- Front end of a servo motor: bolts it to the machine and carries the front bearing and shaft seal. Datum: mounting face, z rearward.
- Machine: spigot bore 60, 2.5 deep; four M5 bolts on a 75 circle at 45 degrees, heads on the motor side. Room 80 square.
- Housing tube: front face at z 7.5, bore 62 for 6 mm, then narrowing to 59. It is 67 across flats.
- Four M4 cap screws at x ±30, y ±17 pull the motor together; nothing may stand out of the mounting face there.
- Bearing 20 x 42 x 12 from z 8.5; it must locate the shaft both ways.
- Seal 47 x 7 from z -1.5.
- Winding resin begins at z 22.5.
- Loads: 504 N across the bearing, 70 N along, 4.3 N m.
- Hosed down, IP65. 5,000 a year.

One piece has to hold spigot, seal, bearing and tube register true to each other. At 5,000 a year I die-cast it in A380 and turn those seats.

- The bearing sits in a boss that ends at z 22, 0.5 mm short of the resin. A 1.5 mm shoulder stops it behind, a circlip groove in front.
- A cored trough separates boss and register. Without it they would be one thick ring, prone to porosity under the bearing seat. It leaves about 3 mm round the bearing.
- The register is 61.94 across and 5 long, with a closed O-ring groove for IP65.
- Screw heads sink 4.5 mm, so a 4 mm M4 head stays 0.5 below the mounting face, on a 3 mm floor.
- The 70 mm square is cut to a circle of 89 at its corners, which still surrounds the M5 holes.

The model, in CadQuery:

```python
"""Front flange."""

import math
import cadquery as cq

LEAD_IN = 0.4
REGISTER_PLAY = 0.06  # comes off each register's diameter
DRAFT = 2
FLANGE = 70
FLANGE_T = 7.5
FLANGE_CORNER_D, FLANGE_BLEND = 89, 2
SPIGOT_D, SPIGOT_L, SPIGOT_CHAMFER = 60, 2.5, 0.8
BOLT_PCD, BOLT_HOLE, BOLT_SINK = 75, 5.8, 6.4
TIE_X, TIE_Y = 30, 17
TIE_HOLE, TIE_BORE, TIE_SEAT_Z = 4.5, 7.5, 4.5
TIES = [(sx * TIE_X, sy * TIE_Y) for sx in (1, -1) for sy in (1, -1)]
SEAL_D, SEAL_W, SEAL_Z = 47, 7, -1.5
FRONT_BEARING, FRONT_BEARING_Z = (20, 42, 12), 8.5  # 6004
BORE_CLIP = dict(groove=44.5, slot=1.85, t=1.75, lug=5.9, width=4.1, hole=2.5, gap=7.1)  # DIN 472 42
FRONT_SEAT_END_Z = FRONT_BEARING_Z + FRONT_BEARING[2]
NOSE_D, NOSE_BORE, NOSE_Z = 48, 36, 22  # the flange's bearing boss
TROUGH_D, TROUGH_Z, TROUGH_R, TROUGH_DRAFT = 56, 7, 0.8, 3  # cored between that boss and the register
REGISTER_D = 62
REGISTER_L = 5
O_RING_GROOVE_D = 59.7
O_RING_GROOVE_W = 2
FRONT_O_RING_Z = FLANGE_T + REGISTER_L / 2


def turned(points):
    """The solid that an outline of (diameter, z) points sweeps about z."""
    return cq.Workplane("XZ").polyline([(d / 2, z) for d, z in points]).close().revolve(360, (0, 0, 0), (0, 1, 0))


def tube(outside, inside, length, start=0):
    return turned([(inside, start), (outside, start), (outside, start + length), (inside, start + length)])


def o_ring_groove(z):
    return tube(REGISTER_D, O_RING_GROOVE_D, O_RING_GROOVE_W, z - O_RING_GROOVE_W / 2)


def flange_trough():
    """The room that the die leaves round the bearing boss, open to the rear."""
    lean = lambda z, angle: 2 * z * math.tan(math.radians(angle))
    top, register_z = NOSE_Z + 1, FLANGE_T + REGISTER_L
    corners = [(NOSE_D + lean(NOSE_Z - top, DRAFT), top), (NOSE_D + lean(NOSE_Z - TROUGH_Z, DRAFT), TROUGH_Z),
               (TROUGH_D + lean(TROUGH_Z - register_z, TROUGH_DRAFT), TROUGH_Z), (TROUGH_D + lean(top - register_z, TROUGH_DRAFT), top)]
    points = [(d / 2, z) for d, z in corners]
    outline = cq.Sketch().polygon(points + points[:1]).vertices("<Y").fillet(TROUGH_R).reset()
    return cq.Workplane("XZ").placeSketch(outline).revolve(360, (0, 0, 0), (0, 1, 0))


register, register_z, seat, c = REGISTER_D - REGISTER_PLAY, FLANGE_T + REGISTER_L, FRONT_BEARING[1], LEAD_IN
groove_z, seal_floor = FRONT_BEARING_Z - BORE_CLIP["slot"], SEAL_Z + SEAL_W
flange = (
    cq.Workplane("XY")
    .rect(FLANGE, FLANGE)
    .extrude(FLANGE_T)
    .intersect(cq.Workplane("XY").circle(FLANGE_CORNER_D / 2).extrude(FLANGE_T))
    .edges("|Z")
    .fillet(FLANGE_BLEND)
    .faces("<Z")
    .edges()
    .chamfer(LEAD_IN)
)
flange = (
    flange
    .union(turned([(0, -SPIGOT_L), (SPIGOT_D - 2 * SPIGOT_CHAMFER, -SPIGOT_L), (SPIGOT_D, SPIGOT_CHAMFER - SPIGOT_L), (SPIGOT_D, 0), (0, 0)]))
    .union(turned([(0, FLANGE_T), (register, FLANGE_T), (register, register_z - c), (register - 2 * c, register_z), (0, register_z)]))
    .union(tube(TROUGH_D - 2, 0, NOSE_Z))
    .cut(flange_trough())
    .cut(o_ring_groove(FRONT_O_RING_Z))
)
# seal seat, bearing seat with its circlip groove, and the shoulder
flange = flange.cut(
    turned([(0, -SPIGOT_L), (SEAL_D + 2 * c, -SPIGOT_L), (SEAL_D, c - SPIGOT_L), (SEAL_D, seal_floor), (seat + 2 * c, seal_floor), (seat, seal_floor + c),
            (seat, groove_z), (BORE_CLIP["groove"], groove_z), (BORE_CLIP["groove"], FRONT_BEARING_Z), (seat, FRONT_BEARING_Z),
            (seat, FRONT_SEAT_END_Z), (NOSE_BORE, FRONT_SEAT_END_Z), (NOSE_BORE, NOSE_Z), (0, NOSE_Z)])
)
front = cq.Workplane(cq.Plane(origin=(0, 0, 0), xDir=(1, 0, 0), normal=(0, 0, -1)))
flange = flange.copyWorkplane(front).polarArray(BOLT_PCD / 2, 45, 360, 4).cskHole(BOLT_HOLE, BOLT_SINK, 90)
flange = flange.copyWorkplane(front).pushPoints(TIES).cboreHole(TIE_HOLE, TIE_BORE, TIE_SEAT_Z)

result = flange
```
